Needed: 7,500 a year of the body of a powered robot joint. It holds gear, motor, brake and electronics, and carries the next link on its side. Datum: joint axis and output face, z = 0; the side link points along x.

- Output flange: turns in front of the body, which starts at z = 8.5. A slide ring and a rubber band close the gap; they lie on a 113.6 mm step, 1.2 mm wide.
- Gear: 110 mm (h5), seated at z = 42; twelve M4 on a 102 mm circle reach 8 mm in.
- Rear shaft bearing, 37 × 7 mm, from z = 37.5, with a 37 × 4 mm seal before it and a disc spring, 0.6 mm high as fitted, behind it; true to the gear within 0.02 mm.
- Stator: 76 mm, bonded, z = 53.5 to 73.5.
- Brake pin: 6 × 18 mm over an 8 mm spring, at x = −43.5, with its head on z = 79. To brake, it rises 3 mm, and a tooth of the brake wheel strikes its head along y with up to 1.8 kN, 4.9 mm above the body.
- Electronics plate: 108.4 mm, at z = 96; four M3 and two 3 mm dowels, 50 mm from the axis.
- Side link: 118 mm face at x = 66, centred on z = 70; 93.9 mm pilot, ten M4 on a 103 mm circle; an M3 alignment screw from the −y side, 3.25 mm behind the face; wires pass through.
- A cap closes the far end and gives access to the plate.
- Barrel within 130 mm; 250 Nm; IP54.

A hollow T with three open ends suits die casting at 7,500 a year: each end gets its own core. I use A380, with 1.2° of draft and 0.5 mm of stock where faces are machined.

The barrel is 118 mm, which leaves 4 mm round the gear, and 3 mm behind the port's hollow. A 4.5 mm bulkhead, with bosses behind it, carries the gear's screws. Gear and bearing seats are both bored from the output end in one chucking, each with 0.01 mm of play, so the shaft runs true to the gear.

The port's wall is 2.8 mm at its mouth, with bosses only at the screws. Even without them, 250 Nm gives 9 MPa there.

The cap's rim slopes by 23°. It has to pass over the port, whose top is at z = 129, but on the other side it drops to z = 84. That is below the electronics plate, so hands and tools reach it from the side.

A 3 mm hole beside the brake pin vents the pocket of its spring.

The risen pin has 15 mm of guide, and the blow lands 12.35 mm from the middle of that. At the guide's mouth it presses with 1,800 / (6 × 15) × (1 + 6 × 12.35 / 15) = 119 MPa; A380 yields at about 160 MPa. The boss is only 2 mm thick round the pin, so it has yet to be proved by repeated stops from full speed.

The part in FreeCAD (millimetres):

```python
"""Large housing."""

import math
import FreeCAD as App
import Part
from FreeCAD import Vector

BOND = 0.05
GEAR_SLIP, BEARING_SLIP = 0.005, 0.005  # H6/h5: together they keep the rigid wave cam within 0.02 of runout
PRESS = 0.015
LEAD, EDGE = 0.5, 0.3  # lead-in chamfer, broken edge
STOCK, DRAFT = 0.5, 1.2  # die castings: machining stock, degrees
PITCH = {3: 0.5, 4: 0.7}
DRILL_POINT, OVERRUN = 0.182, 1.7  # a 140 degree point, in diameters; drilled length past a thread, in pitches
PILOT, SOCKET_DEPTH = 6.5, 7
BAND_LAP = 1.2
SEAL_W = 4
PRELOAD_H = 0.6
PIN_RIB = 7
VENT_D = 3
VENT_LAP = 0.25
SPRING_FITTED = 8
SPRING_BORE = 3.8
POST_W = 6
PLATE_DOWEL_D = 3
PLATE_DOWEL_SUNK = 5
PLATE_CLEAR = 0.25
POST_THREAD = 8

r, port_z, port_x, foot_z, blend = 59, 70, 66, 8.5, 6
rim_z, rim_slope, top_z = 109, 23, 145
post_r, posts, dowel_posts = 50, (45, 135, 225, 315), (90, 240)
rim_t, screw, bolt_r, bolt_length, align_angle = 4, 4, 51.5, 12, 90
bolts = [group + 30 * k for group in (0, 180) for k in range(-2, 3)]
slide_t, band_t = 0.8, 1.4
# The inside: size 25 gear, 76 mm motor, 6805 bearings
wall, bulkhead, pilot_r, port_floor_r, port_deep, window_r = 3.2, 4.5, 47, 58, 27, 16
gear_z, gear_h, gear_r, race_r, ring_h = 8, 34, 55, 44.5, 22
gear_bolt_r, gear_bolts, gear_screw = 51, 12, 30
journal_r, bearing_r, bearing_w, rear_z = 12.5, 18.5, 7, 37.5
stator_r, stator_z, stack, end_turn, sleeve_r = 38, 53.5, 20, 5, 41.5
pin_r, pin_angle, plate_z, plate_r = 43.5, 180, 96, 54.2
pin_d, pin_shank, pin_boss = 6, 18, 10

# Levels that follow from a module's sizes.
seat_z = gear_z + gear_h
floor_z = seat_z + bulkhead
shoulder_z = rear_z + bearing_w + PRELOAD_H
nose_z = rear_z - 0.5 - SEAL_W
sleeve_z = stator_z + stack + 0.5
deck_z = sleeve_z + end_turn
band_r = r - slide_t - band_t
vent_r = pin_r + (pin_d + VENT_D) / 2 - VENT_LAP
port = App.Placement(Vector(port_x, 0, port_z), App.Rotation(Vector(1, 0, 1), 180))


def section(*points):
    """Half section of a turned piece."""
    corners = [Vector(x, 0, z) for x, z in points]
    return Part.Face(Part.makePolygon(corners + corners[:1]))


def round_section(*points):
    """Half section of a cast or moulded piece; a third number is that corner's radius."""
    corners = [Vector(p[0], 0, p[1]) for p in points]
    ends, arcs = [], []
    for k, p in enumerate(points):
        corner = corners[k]
        if len(p) == 2:
            ends.append((corner, corner))
            arcs.append(None)
            continue
        back = (corners[k - 1] - corner).normalize()
        ahead = (corners[(k + 1) % len(corners)] - corner).normalize()
        half = back.getAngle(ahead) / 2
        run = p[2] / math.tan(half)
        middle = corner + (back + ahead).normalize() * (p[2] / math.sin(half) - p[2])
        start, end = corner + back * run, corner + ahead * run
        ends.append((start, end))
        arcs.append(Part.Arc(start, middle, end).toShape())
    edges = []
    for k in range(len(ends)):
        edges.append(Part.LineSegment(ends[k - 1][1], ends[k][0]).toShape())
        if arcs[k]:
            edges.append(arcs[k])
    return Part.Face(Part.Wire(edges))


def turn(profile):
    return profile.revolve(Vector(0, 0, 0), Vector(0, 0, 1), 360)


def put(shape, place):
    return shape.transformed(place.toMatrix())


def shift(z):
    return App.Placement(Vector(0, 0, z), App.Rotation())


def at(radius, angle, z=0):
    """A place at a radius and an angle, with its x pointing outward."""
    spin = App.Placement(Vector(0, 0, 0), App.Rotation(Vector(0, 0, 1), angle))
    return spin * App.Placement(Vector(radius, 0, z), App.Rotation())


def around(radius, angles, z=0):
    return [at(radius, angle, z) for angle in angles]


def evenly(count):
    return [360 * (k + 0.5) / count for k in range(count)]


def radial(radius, angle, z):
    """A place on a barrel, with its z pointing outward."""
    return at(radius, angle, z) * App.Placement(Vector(0, 0, 0), App.Rotation(Vector(0, 1, 0), 90))


def lean(height, angle=DRAFT):
    return height * math.tan(math.radians(angle))


def fingers(places, width, height):
    """Round-nosed strips with draft that start at a place and run outward; the width is that of their tops."""
    top, foot = width / 2, width / 2 + lean(height)
    nose = Part.makeCone(foot, top, height, Vector(0, 0, 0), Vector(0, 0, 1), 180)
    nose = put(nose, at(0, 90))
    end = Part.Face(Part.makePolygon([
        Vector(0, -foot, 0), Vector(0, foot, 0), Vector(0, top, height), Vector(0, -top, height), Vector(0, -foot, 0)]))
    finger = nose.fuse(end.extrude(Vector(16, 0, 0))).removeSplitter()
    return [put(finger, place) for place in places]


def blind_hole(d, depth, drill, beyond):
    """A tapped or reamed hole below z = 0, with the drilled length and point beyond it."""
    return turn(section((0, 0), (d / 2, 0), (d / 2, -depth), (drill / 2, -depth), (drill / 2, -depth - beyond),
                        (0, -depth - beyond - DRILL_POINT * drill)))


def tap(places, d, depth):
    cutter = blind_hole(d, depth, d - PITCH[d], OVERRUN * PITCH[d])
    return [put(cutter, place) for place in places]


def drill(places, d, depth):
    cutter = Part.makeCylinder(d / 2, depth, Vector(0, 0, -depth))
    return [put(cutter, place) for place in places]


bolt_depth = bolt_length - rim_t + 0.3
gear_screw_depth = gear_screw - ring_h + 1.1


def socket(body, place):
    """The female side: pilot bore, tapped bolt circle and the thread of the alignment screw."""
    bore = turn(section((0, 1), (pilot_r + LEAD, 1), (pilot_r + LEAD, 0), (pilot_r, -LEAD), (pilot_r, -SOCKET_DEPTH), (0, -SOCKET_DEPTH)))
    body = body.cut(put(bore, place * at(0, 15)))
    body = body.cut(tap([place * p for p in around(bolt_r, bolts)], screw, bolt_depth))
    return body.cut(drill([place * radial(r + 8, align_angle, -PILOT / 2)], 3, r + 9 - pilot_r))


def room_r(z):
    return r - wall - lean(top_z - z)


def housing_skin():
    """Barrel and port as one blended solid, with stock on both flange faces. The posts rise above the low side of the rim."""
    barrel = put(Part.makeCylinder(r, 3 * r), at(0, 180, port_z - 1.5 * r))
    branch = put(Part.makeCone(r - 1, r + 0.5, 1.5 * port_x), port * shift(-port_x))
    skin = barrel.fuse(branch).removeSplitter()
    skin = skin.makeFillet(blend, [e for e in skin.Edges if isinstance(e.Curve, Part.BSplineCurve)])
    skin = skin.common(Part.makeBox(100 + port_x + STOCK, 200, 200, Vector(-100, -100, foot_z - STOCK)))
    above = Part.makeBox(400, 400, 200, Vector(-200, -200, 0))
    skin = skin.cut(put(above, App.Placement(Vector(0, 0, rim_z), App.Rotation(Vector(0, 1, 0), -rim_slope))))
    plate = Part.makeCone(plate_r - 0.3 + lean(15), plate_r - 0.3, 15, Vector(0, 0, plate_z + STOCK - 15))
    return skin.fuse(plate).removeSplitter()


def gear_core():
    """The gear's pocket and the bearing boss, as cast"""
    mouth, seat, boss, bore, top = gear_r - STOCK, seat_z - STOCK, bearing_r + 3, bearing_r - STOCK, shoulder_z + 2
    return turn(round_section(
        (0, foot_z - STOCK), (mouth, foot_z - STOCK), (mouth - lean(gear_h), seat), (race_r + 1, seat), (race_r, seat + 1),
        (boss + 0.5, seat + 1, 1), (boss, nose_z, 1), (bore, nose_z), (bore - 0.4, shoulder_z - STOCK),
        (journal_r + 1, shoulder_z - STOCK), (journal_r + 0.8, top), (0, top)))


def motor_core():
    """The room under the cap: stator sleeve, cable way, posts, and the bosses of gear screws and brake pin"""
    boss, top, ledge, bore = bearing_r + 3, shoulder_z + 2, stator_z + STOCK, stator_r - STOCK
    floor = floor_z - 1
    profile = round_section(
        (0, top), (boss - 1, top), (boss, floor_z), (stator_r - 1.8, floor_z, 1), (stator_r - 1.5, ledge), (bore - lean(stack), ledge),
        (bore, sleeve_z - 2.5), (bore + STOCK + LEAD, sleeve_z), (sleeve_r, sleeve_z), (sleeve_r + lean(sleeve_z - floor_z), floor_z, 1),
        (room_r(floor_z), floor_z, 1), (room_r(top_z), top_z), (0, top_z))
    core = turn(put(profile, at(0, 270)))
    for radius, angles, width, z in ((gear_bolt_r, evenly(gear_bolts), 2 * screw - 0.6, seat_z + gear_screw_depth + 4),
                                     (post_r, posts + dowel_posts, POST_W, plate_z + STOCK), (pin_r, [pin_angle], PIN_RIB, deck_z)):
        core = core.cut(fingers(around(radius, angles, floor), width, z - floor))
    # the large pin's boss is cored
    height = deck_z - floor
    core = core.cut(put(Part.makeCone(pin_boss / 2 + lean(height), pin_boss / 2, height), at(pin_r, pin_angle, floor)))
    deep = pin_shank + SPRING_FITTED - STOCK
    spring = Part.makeCone(SPRING_BORE / 2 - STOCK, pin_d / 2 - STOCK, deep)
    return core.fuse(put(spring, at(pin_r, pin_angle, deck_z - deep))).removeSplitter()


def port_core():
    """The port's scalloped hollow, and the window through which the wires pass"""
    deep = port_x + STOCK - port_deep
    floor = port * shift(STOCK - deep)
    core = put(Part.makeCone(r - 2.8 - lean(deep), r - 2.8, deep), floor)
    width = 2 * screw - 0.6
    places = [floor * p for p in around(pilot_r - 0.8 + width / 2, [*bolts, align_angle])]
    core = core.cut(fingers(places, width, deep))
    core = core.cut(put(Part.makeCylinder(port_floor_r, top_z), at(0, 180)))
    length = port_x - r + 0.15 * r + 1
    window = Part.makeCone(window_r, window_r + 1, length, Vector(port_x - length, 0, port_z), Vector(1, 0, 0))
    return core.fuse(window).removeSplitter()


gear, bearing, stator, step = gear_r + GEAR_SLIP, bearing_r + BEARING_SLIP, stator_r + BOND, foot_z + BAND_LAP
housing = housing_skin()
for core in (gear_core(), port_core(), motor_core()):
    housing = housing.cut(core)

# Output end: face, step for the slide ring, gear seat, bore for bearing and seal
housing = housing.cut(turn(section(
    (0, 0), (r + 5, 0), (r + 5, step), (band_r, step), (band_r, foot_z), (gear + EDGE, foot_z), (gear, foot_z + EDGE),
    (gear, seat_z), (race_r, seat_z), (race_r, foot_z), (0, foot_z))))
housing = housing.cut(turn(section(
    (0, nose_z), (bearing + LEAD, nose_z), (bearing, nose_z + LEAD), (bearing, shoulder_z), (0, shoulder_z))))
flip = App.Placement(Vector(0, 0, 0), App.Rotation(Vector(1, 0, 0), 180))
housing = housing.cut(tap([p * flip for p in around(gear_bolt_r, evenly(gear_bolts), seat_z)], screw, gear_screw_depth))

# Cap end: stator seat, brake pin's bore, posts
housing = housing.cut(Part.makeCylinder(stator, deck_z + 1 - stator_z, Vector(0, 0, stator_z)))
pin = [at(pin_r, pin_angle, deck_z)]
housing = housing.cut(drill(pin, SPRING_BORE, pin_shank + SPRING_FITTED))
housing = housing.cut(drill(pin, pin_d - 0.2, pin_shank + 2))
housing = housing.cut(drill(pin, pin_d, pin_shank + 1))
housing = housing.cut(drill([at(vent_r, pin_angle, deck_z)], VENT_D, pin_shank + 2))  # vents the spring's pocket, along the side of the guide that takes least of the blow
housing = housing.cut(Part.makeCylinder(plate_r + PLATE_CLEAR, 1, Vector(0, 0, plate_z)))
housing = housing.cut(tap(around(post_r, posts, plate_z), 3, POST_THREAD))
housing = housing.cut(drill(around(post_r, dowel_posts, plate_z), PLATE_DOWEL_D - 2 * PRESS, PLATE_DOWEL_SUNK))

# Port
housing = housing.cut(Part.makeBox(10, 200, 200, Vector(port_x, -100, -20)))
housing = socket(housing, port)

result = housing.removeSplitter()
Part.show(result)
```
